- Fixed anchor for the return spring of a hand lever, inside the sheet-steel box of an outdoor breaker.
- Datum: the outer face of the box wall. The wall is mild steel, 2.5 mm thick, with an 8.1 mm hole for the pin.
- The spring lies parallel to the wall, with its middle plane 32.25 mm inward from the datum. Its hook is of 2 mm wire.
- Pull: up to 2.5 N/mm x 46 mm of stretch = 115 N, square to the pin. The spring swings a little as the lever moves, and its hook must neither wander nor slip off.
- The outside of the wall has to stay rainproof at the pin.
- Dry inside, -40 to +40 °C.
- 1,200 a year.

This is a short cantilever: 115 N pulls on it 29.75 mm from the wall's inner face. An 8 mm bar fits the hole and sees 115 x 29.75 / 50.3 mm³ = 68 N/mm² at the wall, which mild steel bears easily. Mild steel also welds to the wall without trouble, and the weld closes the hole against rain, which a screwed pin would need a seal for.

The pin is turned from bar, 35.5 mm long, and starts flush with the wall's outer face. A groove 2.4 mm wide and 1 mm deep is centred at 32.25 mm, to hold the hook in the plane of the spring so that it can't wander. Beyond it, 2.05 mm remains as a collar that keeps the hook on. The 6 mm neck in the groove is no weak point, as the load acts right there and hardly bends it. Both ends have 0.5 mm chamfers. It is powder-coated together with the box.

The coat sets the groove's width. Some 0.08 mm of powder lies on each flank, so a groove of 2 mm would keep only 1.84 mm for the 2 mm wire, and the hook would jam on the edges instead of lying on the floor. The groove of 2.4 mm keeps 2.24 mm when coated, in which the hook can shift by 0.12 mm either way.

The part in FreeCAD (millimetres):

```python
"""Hook pin."""

import FreeCAD as App
import Part
from FreeCAD import Vector

PLAY = 0.25  # side play between gear and ratchet wheel
BOX_W = 250
FACE = BOX_W / 2
STUD_D = 8
HOOK_PIN_L = 35.5
GROOVE_W = 2.4  # for wire of 2: the powder coat takes 0.16
CRANK_FACE = -54
GEAR_Y = 40
GEAR_T = 12
RATCHET_Y = GEAR_Y + GEAR_T + PLAY
RATCHET_T = 10
CAM_SHAFT_Y = (CRANK_FACE, RATCHET_Y + RATCHET_T + 4)
LONG_PEG = 20
HANDLE_T = 6
CHARGE_ARM_Y = CAM_SHAFT_Y[1] + 0.5
CHARGE_SPRING_Y = CHARGE_ARM_Y + HANDLE_T + LONG_PEG


def lathe(points):
    """A half section (radius, z) to revolve about Z."""
    corners = [Vector(r, 0, z) for r, z in points]
    return Part.Face(Part.makePolygon(corners + corners[:1]))


def stepped(start, *steps, edge=0.5):
    """The half section of a turned piece from z = start; each step is (diameter, z at its end). Both ends are chamfered."""
    points, z = [], start
    for d, end in steps:
        points += [(d / 2, z), (d / 2, end)]
        z = end
    first, last = points[0][0], points[-1][0]
    return lathe([(0, start), (first - edge, start), (first, start + edge), *points[1:-1], (last, z - edge), (last - edge, z), (0, z)])


def hook_groove(d, z, width, depth=1):
    return (d, z - width / 2), (d - 2 * depth, z + width / 2)


section = stepped(0, *hook_groove(STUD_D, FACE - CHARGE_SPRING_Y, GROOVE_W), (STUD_D, HOOK_PIN_L))
pin = section.revolve(Vector(0, 0, 0), Vector(0, 0, 1), 360)

result = pin
Part.show(result)
```
